The lower arm joins a painting robot's shoulder to its elbow, 950 apart. Origin on the shoulder axis; x back, y along the arm, z to the near side. 400 a year.

Near side: a gearbox shaft ends at z = 146, with eight M12 and four 10 mm dowels on a 75 circle. Far side: a 150 × 16 bearing, inner face at z = −88. Elbow: two 40 mm pins enter from z = ±88, held by M16, between ears 192 apart.

Inside, a crank (z = −76 to −30), driven through the far bearing, swings a 48 mm rod, parallel to the arm, out of its back. Its M8 buffers sit at (14, 650) and (27, 955). Leads and air tubes also run up inside. A 25 mm balancer pin enters the near side at (53, −85). Pads on the far gearbox, at radius 145 and z = −159 to −111, must stop the arm, with up to 70 kN at full speed.

The far bearing sits on a carrier 220 across, whose four M10 screws, on a 196 circle, are tightened through the arm's far cheek. An 8 mm pin at (100, 0) sets the zero on either side. The web takes an M6 earth screw and an M5 clip for its wire.

Peak torque: 3,670 N m.

Crank, rod and leads all need the inside, so the arm is a channel open at the back, with a closed box in front for stiffness. A cored sand casting in iron makes that in one piece.

The flanks are 11 mm thick and about 190 mm deep. Taken alone, they see about 28 MPa at 3,670 N m. A full-speed stop is harder: 70 kN at 145 mm makes 10,150 N m, which would put 77 MPa on them if they took it all. Grey iron EN-GJL-250 breaks at about 225 MPa in such a wall, so stiffness and pouring set the wall. The arm is 184 mm wide, and 168 above y = 668. The head is faced to 176, which leaves 8 mm to each ear.

Where the rod strikes at y = 650, the web steps 16 mm forward and a 16 mm bulkhead stands behind the buffer, with a window for the leads. The upper buffer sits in a groove of the head.

The hub widens to a 125 mm radius round bearing and shaft. A cast finger on its far side meets the stop pads. Their 70 kN acts 29 mm out from its root, which is 66 × 52 and sees about 70 MPa; the same iron breaks at about 170 MPa when so thick. The elbow bores are cut from each side, the shoulder's bearing seat from the far one.

CAD program (build123d, mm):

```python
"""Lower arm."""

import math
from collections import namedtuple
from functools import cache
from build123d import *

ARM_LENGTH, CRANK_LENGTH = 950, 170  # the sides of the parallelogram
ELBOW_UP = 65
ELBOW_DOWN = 60
DRAFT = 1.5
STOCK = 2
PITCH = {3: 0.5, 4: 0.7, 5: 0.8, 6: 1, 8: 1.25, 10: 1.5, 12: 1.75, 16: 2}
AXIS, TOOLING_HOLE = [(0, 0)], 8.5
ZERO_PIN = 8


def polar(radius, angle, centre=(0, 0)):
    return centre[0] + radius * math.cos(math.radians(angle)), centre[1] + radius * math.sin(math.radians(angle))


def circle_of(count, diameter, first=0, centre=(0, 0)):
    return [polar(diameter / 2, first + 360 * k / count, centre) for k in range(count)]


def heading(a, b):
    return math.degrees(math.atan2(b[1] - a[1], b[0] - a[0]))


Bearing = namedtuple("Bearing", "name bore outside width cup", defaults=[0])
CHEEK_BEARING = Bearing("61824", 120, 150, 16)
ELBOW_BEARING = Bearing("32008", 40, 68, 19, 14.5)
OUTPUT_ENDS = (-14, 146)
OUTPUT_BORE, OUTPUT_BOLTS, OUTPUT_DOWELS, OUTPUT_DOWEL_DEPTH = 50, circle_of(8, 75), circle_of(4, 75, 22.5), 16  # the dowels lie captive between two blind holes
OVERRUN = 1.5  # degrees from the end of an axis's range to its buffer
ARM_EARTH = (-55, 385)
ARM_CLIP = (-44, 320)
SHOULDER_ZERO = [(100, 0)]
BOX_Y = 160
CARRIER_D = 220
CARRIER_ACCESS = circle_of(4, 196, 74)
ARM_STOP_RADIUS = 145
FINGER_HALF = 25
STOP_BUFFER = (48, 66, 38)
ARM_FRONT, ARM_BACK, ARM_STEP, ARM_HALF, ARM_TOP_HALF, ARM_WALL, ARM_WEB = -88, 102, 668, 92, 84, 11, 28
HUB_RADIUS, HUB_HALF, HEAD_RADIUS, HEAD_HALF, BOSS_RADIUS = 125, 110, 56, 88, 60
OUTPUT_Y = BOX_Y + OUTPUT_ENDS[0]
CHEEK_SEAT, CORE_HOLES = -88, (415, 725)
HUB_HOLES = [(0, -100), (0, 100)]  # for the fixture's screws
ROD_SECTION = 48
BUFFER, BUFFER_LAND, HEAD_GROOVE = (60, 30), (32, 2), (38, 13)  # the land's radius and height; the groove's half width and floor
BUFFER_SEATS = [(round(polar(CRANK_LENGTH, angle + OVERRUN)[0] - ROD_SECTION / 2 - BUFFER[1]), y) for angle, y in ((ELBOW_UP, 650), (ELBOW_DOWN, 955))]
WEB_RAMP, BULKHEAD_T, BULKHEAD_WINDOW = (565, 605), 16, (-68, -14, 12)  # the web steps forward here, clear of the rod's forked top and the elbow's lever that it drives; the harness passes from x to x, and from z to the near flank
PULL_ANGLE = -58
PULL_RADIUS = 100
PULL_EYE = (25, 56, 20)
PULL_AT = polar(PULL_RADIUS, PULL_ANGLE)


def hull(circles, grow=0):
    """The outline that a belt takes round circles (x, y, r)."""
    ring = []
    for k in range(720):
        x, y = polar(1, k / 2 + 0.1)
        outermost = max(circles, key=lambda c: c[0] * x + c[1] * y + c[2])
        if outermost not in ring[-1:]:
            ring.append(outermost)
    if len(ring) == 1:
        return Face(Wire.make_circle(ring[0][2] + grow, Plane((*ring[0][:2], 0))))
    ring = ring[:-1] if ring[0] == ring[-1] else ring
    pairs = list(zip(ring, ring[1:] + ring[:1]))
    normals = [heading(a, b) - math.degrees(math.acos((a[2] - b[2]) / math.dist(a[:2], b[:2]))) for a, b in pairs]
    edges = []
    for k, (a, b) in enumerate(pairs):
        start, end = normals[k - 1], normals[k - 1] + (normals[k] - normals[k - 1]) % 360
        edges.append(Edge.make_three_point_arc(*(polar(a[2] + grow, t, a) for t in (start, (start + end) / 2, end))))
        edges.append(Edge.make_line(polar(a[2] + grow, end, a), polar(b[2] + grow, end, b)))
    return Face(Wire(edges))


def disc(radius, centre=(0, 0)):
    return hull([(*centre, radius)])


def polygon(points, corner=0):
    clockwise = sum(a[0] * b[1] - a[1] * b[0] for a, b in zip(points, points[1:] + points[:1])) < 0
    face = Face(Wire.make_polygon(points[::-1] if clockwise else points))
    return face.fillet_2d(corner, face.vertices()) if corner else face


def oblong(x0, x1, y0, y1, corner=0):
    return polygon([(x0, y0), (x1, y0), (x1, y1), (x0, y1)], corner)


def drafted(outline, z0, z1, edge=0, draft=DRAFT):
    """The outline at z0, narrowing toward z1, where its edge is rounded."""
    solid = Solid.extrude_taper(outline, (0, 0, abs(z1 - z0)), draft)
    if edge:
        solid = solid.fillet(edge, solid.faces().sort_by(Axis.Z)[-1].edges())
    return (solid if z1 > z0 else solid.mirror(Plane.XY)).translate((0, 0, z0))


def pad(outline, z0, z1, edge=0, draft=DRAFT, mode=Mode.ADD):
    add(drafted(outline, z0, z1, edge, draft), mode=mode)


def pads(outline, half, edge=0, mode=Mode.ADD):
    """A pad to each side of the parting at z = 0."""
    one = drafted(outline, 0, half, edge)
    add(one.fuse(one.mirror(Plane.XY)), mode=mode)


def prism(outline, z0, z1, at=Plane.XY, mode=Mode.ADD):
    extrude(at.offset(z0) * outline, z1 - z0, dir=at.z_dir, mode=mode)


def mill_off(outline, z0, z1, at=Plane.XY):
    prism(outline, z0, z1, at, Mode.SUBTRACT)


def section(points, edge=0):
    """A half section through corners (r, z), with its outside corners chamfered."""
    corners, turn = [], sum(a[0] * b[1] - a[1] * b[0] for a, b in zip(points, points[1:] + points[:1]))
    for before, here, after in zip(points[-1:] + points, points, points[1:] + points[:1]):
        here, back, on = Vector(here), Vector(before) - Vector(here), Vector(after) - Vector(here)
        if edge and here.X and on.cross(back).Z * turn > 0 and abs(back.dot(on)) < 1e-6 and min(back.length, on.length) > 1.9 * edge:
            corners += [here + back.normalized() * edge, here + on.normalized() * edge]
        else:
            corners.append(here)
    return Face(Wire.make_polygon([(c.X, 0, c.Y) for c in corners]))


def bore(spots, d, mouth, floor, lead=0, at=Plane.XY):
    """Holes from mouth to floor, with a lead-in chamfer."""
    way = math.copysign(1, floor - mouth)
    entry = [(d / 2 + lead, mouth), (d / 2, mouth + way * lead)] if lead else [(d / 2, mouth)]
    tool = Solid.revolve(section([(0, mouth), *entry, (d / 2, floor), (0, floor)]), 360, Axis.Z)
    add([at.location * Pos(*spot) * tool for spot in spots], mode=Mode.SUBTRACT)


def tap(spots, d, mouth, floor, at=Plane.XY, pitch=None):
    """Blind threads, drilled two and a half pitches deeper; the pitch is given where it is fine."""
    pitch = pitch or PITCH[d]
    bore(spots, d, mouth, floor, at=at)
    bore(spots, d - pitch, floor, floor + math.copysign(2.5 * pitch, floor - mouth), at=at)


def tap_through(spots, d, mouth, floor, at=Plane.XY, pitch=None):
    """Threads are drawn plain; the pitch is given where it is fine."""
    bore(spots, d, mouth, floor, at=at)


ALL_OVER = oblong(-1500, 1500, -1500, 1500)
ACROSS_X = Plane((0, 0, 0), (0, 0, -1), (1, 0, 0))  # looks along x, with y up


def arm_side(inset=0):
    return polygon([(ARM_FRONT + inset, 40), (ARM_BACK - inset, 40), (ARM_BACK - inset, ARM_STEP), (HEAD_RADIUS - 8, ARM_LENGTH - 20), (-35, ARM_LENGTH - 20), (-42, 865), (ARM_FRONT + inset, 775)], 12)


@cache
def lower_arm_body():
    with BuildPart() as flanks:
        pads(arm_side(), ARM_HALF + 8)
        prism(polygon([(-ARM_HALF, 0), (ARM_HALF, 0), (ARM_HALF, ARM_STEP - 8), (ARM_TOP_HALF, ARM_STEP + 8), (ARM_TOP_HALF, ARM_LENGTH), (-ARM_TOP_HALF, ARM_LENGTH),
                       (-ARM_TOP_HALF, ARM_STEP + 8), (-ARM_HALF, ARM_STEP - 8)]), -200, 200, ACROSS_X, Mode.INTERSECT)
    with BuildPart() as body:
        add(flanks.part)
        pads(disc(HUB_RADIUS), HUB_HALF, 8)
        pads(disc(HEAD_RADIUS, (0, ARM_LENGTH)), HEAD_HALF + STOCK)
        pad(disc(BOSS_RADIUS), HUB_HALF - 2, OUTPUT_Y + STOCK)
        outer, half = -ARM_STOP_RADIUS - STOP_BUFFER[1] / 2 - 4, FINGER_HALF + 3.5
        pads(oblong(outer, -96, -half, half, 10), HUB_HALF - 6, 4)
        pad(oblong(outer + 1, -CARRIER_D / 2 - 2, 1 - half, half - 1, 9), -40, 5 - BOX_Y, 3)  # the finger that meets the stop pads
    return body.part


@cache
def lower_arm_core():
    wide, narrow, web, front = ARM_HALF - ARM_WALL, ARM_TOP_HALF - ARM_WALL, ARM_WEB - ARM_WALL, ARM_FRONT + ARM_WALL
    (land, high), (groove_half, floor) = BUFFER_LAND, HEAD_GROOVE
    (top_web, bulkhead), (groove, _) = ((x - high, y) for x, y in BUFFER_SEATS)
    ramp, below, above = list(zip((ARM_WEB, top_web), WEB_RAMP)), bulkhead - BULKHEAD_T / 2, bulkhead + BULKHEAD_T / 2
    with BuildPart() as core:
        pads(disc(HUB_RADIUS - 13), wide, 4)
        pads(polygon([(-60, -140), (140, -140), (140, ARM_STEP - 15), (top_web, ARM_STEP - 15), *ramp[::-1], (ARM_WEB, 290), (-20, 290), (-20, 0), (-60, -40)], 8), wide, 4)  # the channel
        pads(polygon([(top_web, ARM_STEP - 60), (140, ARM_STEP - 60), (140, 892), (-10, 892), (-10, 825), (top_web, 825)], 8), narrow, 4)
        pads(polygon([(front, 20), (web, 20), *((x - ARM_WALL, y) for x, y in ramp), (top_web - ARM_WALL, below), (front, below)], 8), wide, 4)  # the box in front of the web
        pads(polygon([(front, above), (top_web - ARM_WALL, above), (top_web - ARM_WALL, 875), (-34, 875), (-34, 856), (front, 772)], 8), narrow, 4)
        prism(oblong(*BULKHEAD_WINDOW, narrow, 10), -above - 8, 8 - below, Plane.XZ)
        pads(hull([(0, ARM_LENGTH, 43), (0, 880, 24)]) & oblong(-HEAD_RADIUS, groove - floor, 0, ARM_LENGTH + HEAD_RADIUS), 28, 4)
        pads(oblong(groove, 80, 870, ARM_LENGTH + 70, 8), groove_half, 4)
        for y in CORE_HOLES:
            prism(disc(31, (0, y)), top_web - ARM_WALL - 5, ARM_WEB + 8, ACROSS_X)
        for x, y in BUFFER_SEATS:
            prism(disc(land, (0, y)), x - high - 1, x, ACROSS_X, Mode.SUBTRACT)
        prism(hull([(*ARM_EARTH, 10), (ARM_CLIP[0] - 4, ARM_CLIP[1], 13)]), ARM_WEB - 1, ARM_WEB + 4, ACROSS_X, Mode.SUBTRACT)
        pad(disc(OUTPUT_BORE / 2), wide - 5, OUTPUT_Y + 25)
        pad(disc(67), 5 - wide, -HUB_HALF - 25)
    return core.part


head = [(0, ARM_LENGTH)]
(web_x, web_y), (head_x, head_y) = BUFFER_SEATS
with BuildPart() as arm:
    add(lower_arm_body())
    add(lower_arm_core(), mode=Mode.SUBTRACT)
    mill_off(ALL_OVER, OUTPUT_Y, OUTPUT_Y + STOCK)
    bore(HUB_HOLES, TOOLING_HOLE, HUB_HALF, -HUB_HALF)
    tap(OUTPUT_BOLTS, 12, OUTPUT_Y, OUTPUT_Y - 23)
    bore(OUTPUT_DOWELS, 10, OUTPUT_Y, OUTPUT_Y - OUTPUT_DOWEL_DEPTH, 0.5)
    bore(AXIS, CHEEK_BEARING.outside, -HUB_HALF, CHEEK_SEAT, 1)
    bore(AXIS, CHEEK_BEARING.outside - 10, CHEEK_SEAT, 1 + ARM_WALL - ARM_HALF)
    bore([PULL_AT], PULL_EYE[0], HUB_HALF, ARM_HALF - ARM_WALL - 1, 0.5)
    bore(CARRIER_ACCESS, 18, -HUB_HALF, 1 + ARM_WALL - ARM_HALF)
    for way in (-1, 1):
        mill_off(disc(HEAD_RADIUS + 5, head[0]), way * HEAD_HALF, way * (HEAD_HALF + STOCK))
        bore(SHOULDER_ZERO, ZERO_PIN, way * HUB_HALF, way * (ARM_HALF - ARM_WALL - 1), 0.5)
        bore(head, ELBOW_BEARING.bore, way * HEAD_HALF, way * 62, 1)
        tap_through(head, 16, way * 62, way * 27)
    tap([(0, web_y)], 8, web_x, web_x - 13, ACROSS_X)
    tap_through([(0, head_y)], 8, head_x, head_x - BUFFER_LAND[1] - HEAD_GROOVE[1] - 1, at=ACROSS_X)
    for spot, d in ((ARM_EARTH, 6), (ARM_CLIP, 5)):
        tap_through([spot], d, ARM_WEB + 4, ARM_WEB - ARM_WALL - 2, at=ACROSS_X)

result = arm.part
```
